Design the sheet for the stator core of a miniature three-phase motor. Seventeen sheets make a core 5.95 mm tall, and there are four motors per drone: 204,000 sheets a year.

The core is bonded on a tube of 4.96 mm diameter. Outside it, twelve magnets turn with their inner faces on an 11.4 mm circle; leave them 0.2 mm of air. Nine coils of seven turns are wound straight onto the core with 0.3 mm wire, after it has had an insulating coat of 0.08 mm.

At 49,950 rpm the field changes at 5 kHz, so losses in the sheet matter. The sheets must line up on a mandrel before they are bonded, for the wire would catch on any step.

At 49,950 rpm six pole pairs make 832 × 6 = 5,000 cycles a second, which calls for thin silicon steel. Seventeen sheets in 5.95 mm make each 0.35 mm. With 204,000 a year they come from a progressive die, which punches bore, notch and slots, then blanks the disc.

The disc is 11 mm across, for the 0.2 mm gap, and its 5 mm bore leaves room for the bond. Nine coils want nine teeth. Each is 1.1 mm wide; its flux splits two ways in the yoke, so the yoke needs half of that, and has 0.6 mm.

The teeth end in shoes 2.7 mm wide, which keep the coils in and gather flux from the magnets. Between the shoes about 0.85 mm stays open, or 0.7 mm after coating, for the 0.3 mm wire. Slot corners are rounded to 0.18 mm.

A 0.6 mm notch in the bore keys the sheets on the mandrel. It lies behind a tooth, where it thins the yoke least: 0.53 mm is left to the slot's corner, so the flux there is about 4% denser than in the tooth. Behind a slot only 0.3 mm would be left.

The part in build123d (millimetres):

```python
"""Stator lamination."""

from functools import cache
from math import hypot
from build123d import *

STATOR_D = 11
STATOR_BORE = 5
LAMINATION_T = 0.35
TEETH = 9
YOKE_D, TOOTH_W, SHOE_AT, SHOE_W, SLOT_R = 6.2, 1.1, 4.8, 2.7, 0.18
KEY_NOTCH_D = 0.6


@cache
def lamination_outline():
    with BuildSketch() as s:
        Circle(YOKE_D / 2)
        with PolarLocations(SHOE_AT, TEETH):
            Rectangle(SHOE_AT - STATOR_BORE / 2, TOOTH_W, align=(Align.MAX, Align.CENTER))
            Rectangle(STATOR_D / 2, SHOE_W, align=(Align.MIN, Align.CENTER))
        Circle(STATOR_D / 2, mode=Mode.INTERSECT)
        fillet([v for v in s.vertices() if hypot(v.X, v.Y) < STATOR_D / 2 - 0.1], SLOT_R)
    return s.sketch


with BuildPart() as p:
    extrude(lamination_outline(), LAMINATION_T, dir=(0, 0, 1))
    Hole(STATOR_BORE / 2)
    with Locations((STATOR_BORE / 2, 0)):
        Hole(KEY_NOTCH_D / 2)

result = p.part
```
